Please design the barrel of an air hammer. Distances run back from its front face.

- Chisel guide: 16.04 mm outside, 24 long, pressed in from the front.
- Chisel retainer: 3 mm wire coiled right-handed, 27 mm inside, 3.35 pitch, wound on as far as 15.5.
- Piston: 19 mm, with an 11 mm striker. Without a chisel its shoulder, a cone 0.3 mm long per mm of diameter, must stop with the tip at 28.
- Liner: 24.98 mm outside, from 39.5 to the barrel's rear face at 145. Air comes forward along its two flats and must reach the piston's front. Its 6 mm side ports lie at 73 and 93; a 3 mm pin at 125 locates it.
- Rear sleeve: starts at 112 with a 33.1 mm mouth, then M33 × 1.5; O-ring 30.5 × 1.5.
- Key ring: at 108 to 112, or 103 to 107 in recoil; two keys 4.85 mm wide, 33.25 apart, carrying 10 N·m.
- Cover: 37.8 mm bore at its narrowest.

Yearly need: 20,000.

Blows, wear at the nose and a threaded rear call for 42CrMo4, turned from bar, induction hardened at the nose only, ground inside and blackened. The rear thread stays soft and tough.

The body is 36 mm outside, which passes the cover and leaves 5.5 mm of wall round the 25 mm liner bore. Ahead of the liner, a 13 mm throat opens through the piston's matching cone into a 24.5 mm gallery. This stops an idle piston and joins the liner's flats to the piston's front.

The exhaust holes are 7 mm, so they clear the liner's 6 mm ports despite small errors. Spanner flats 32 mm apart let the sleeve be tightened and still leave 3.5 mm of wall.

The keyways are straight from 102 back, so the keys stay engaged through recoil. The barrel steps down at 111.5 to enter the sleeve, so at rest the keys bear over only 3.5 mm of length: 290 N on 4.2 mm² is 69 MPa. The nose thread has 90° flanks and a 27 mm root for the wire.

CAD program (CadQuery, mm):

```python
"""Barrel."""

import cadquery as cq

SEAL_W = 2  # groove for a cord of 1.5
SPIGOT_L = 14
NOSE_X, BARREL_L, BARREL_D = -126, 145, 36
NOSE_D, NOSE_L, NOSE_ROOT_D, SHOULDER_Z, SHOULDER_D, TAPER_Z, TAPER_R = 28.8, 19.5, 27, 23, 32.5, 44, 127
BARREL_THREAD, BARREL_THREAD_L, BARREL_NECK_D = 33, 9.5, 30.8  # M33x1.5
PILOT_Z = -NOSE_X - SPIGOT_L - 0.5  # from here back the barrel fits the inner sleeve
NOSE_FLAT = 1.25
THROAT_D, THROAT_Z, GALLERY_D, GALLERY_Z = 13, 34, 24.5, 39
SPANNER_AF, SPANNER_Z, SPANNER_W = 32, 88, 18  # flats under the cover
KEYWAY_W, KEYWAY_AF, KEYWAY_Z = 5, 33.1, 102
LINER_D = 25
BARREL_MOUTH_D = 28
LINER_PIN_D = 3
LINER_PIN_Z = 125
EXHAUST_OUT_D = 7
EXHAUST_Z = (73, 93)
BUSHING_D = 16
BUSHING_L = 24
WIRE_D = 3
COIL_PITCH = 3.35
COIL_R = (NOSE_ROOT_D + WIRE_D) / 2
COIL_END_Z, COIL_END_ANGLE = 15.5, -76  # rear end of the coil on the barrel
POINT = 0.3  # length of a drill's point, in diameters


def section(*corners):
    """Half section of a round piece, from (diameter, z) corners."""
    return cq.Workplane("XZ").polyline([(d / 2, z) for d, z in corners]).close()


def band(inside, outside, z, width):
    """Half section of a ring or a groove."""
    return section((inside, z), (outside, z), (outside, z + width), (inside, z + width))


def nose_groove():
    """One turn of the thread that takes the retainer, starting on +x."""
    outer = NOSE_FLAT / 2 + 0.95
    profile = section((NOSE_ROOT_D, -NOSE_FLAT / 2), (NOSE_ROOT_D + 1.9, -outer), (NOSE_ROOT_D + 1.9, outer), (NOSE_ROOT_D, NOSE_FLAT / 2))
    return profile.sweep(cq.Wire.makeHelix(COIL_PITCH, COIL_PITCH, COIL_R), isFrenet=True)


thread_z, mouth_z = BARREL_L - BARREL_THREAD_L, BARREL_L - (BARREL_MOUTH_D - LINER_D) / 2
part = (
    cq.Workplane("XZ")
    .moveTo(SHOULDER_D / 2, SHOULDER_Z)
    .radiusArc((BARREL_D / 2, TAPER_Z), -TAPER_R)
    .polyline([(d / 2, z) for d, z in [
        (BARREL_D, PILOT_Z), (BARREL_THREAD, PILOT_Z), (BARREL_THREAD, BARREL_L - 1),
        (BARREL_THREAD - 2, BARREL_L), (0, BARREL_L), (0, 0), (NOSE_D - 3, 0), (NOSE_D, 1.5), (NOSE_D, NOSE_L),
        (NOSE_ROOT_D - 0.2, NOSE_L), (NOSE_ROOT_D - 0.2, SHOULDER_Z)]], includeCurrent=True)
    .close()
    .revolve(360, (0, 0, 0), (0, 1, 0))
    .cut(band(BARREL_NECK_D, BARREL_D, thread_z - SEAL_W, SEAL_W).revolve(360, (0, 0, 0), (0, 1, 0)))
)

groove = nose_groove().rotate((0, 0, 0), (0, 0, 1), COIL_END_ANGLE)
grooves = [groove.translate((0, 0, COIL_END_Z + turn * COIL_PITCH)).val() for turn in range(-5, 2)]
part = part.newObject([part.val().cut(*grooves)]).clean()

bore = section(
    (0, 0), (BUSHING_D, 0), (BUSHING_D, BUSHING_L), (THROAT_D, BUSHING_L), (THROAT_D, THROAT_Z), (GALLERY_D, THROAT_Z + POINT * (GALLERY_D - THROAT_D)),
    (GALLERY_D, GALLERY_Z), (LINER_D, GALLERY_Z), (LINER_D, mouth_z), (BARREL_MOUTH_D, BARREL_L), (0, BARREL_L),
).revolve(360, (0, 0, 0), (0, 1, 0))
part = part.cut(bore)

for side in (1, -1):
    part = part.cut(
        cq.Workplane("XY", origin=(0, side * (SPANNER_AF + BARREL_D) / 2, SPANNER_Z))
        .box(BARREL_D, BARREL_D, SPANNER_W)
    )
    part = part.cut(
        cq.Workplane("XZ", origin=(0, 0, PILOT_Z))
        .workplane(offset=side * KEYWAY_AF / 2)
        .slot2D(2 * (PILOT_Z - KEYWAY_Z) + KEYWAY_W, KEYWAY_W, 90)
        .extrude(side * KEYWAY_W)
    )

part = part.cut(
    cq.Workplane("XZ")
    .pushPoints([(0, z) for z in EXHAUST_Z])
    .circle(EXHAUST_OUT_D / 2)
    .extrude(BARREL_D / 2 + 1, both=True)
)
part = part.cut(
    cq.Workplane("XZ", origin=(0, BARREL_D / 2, LINER_PIN_Z))
    .circle(LINER_PIN_D / 2)
    .extrude(BARREL_D / 4, both=True)
)

result = part
```
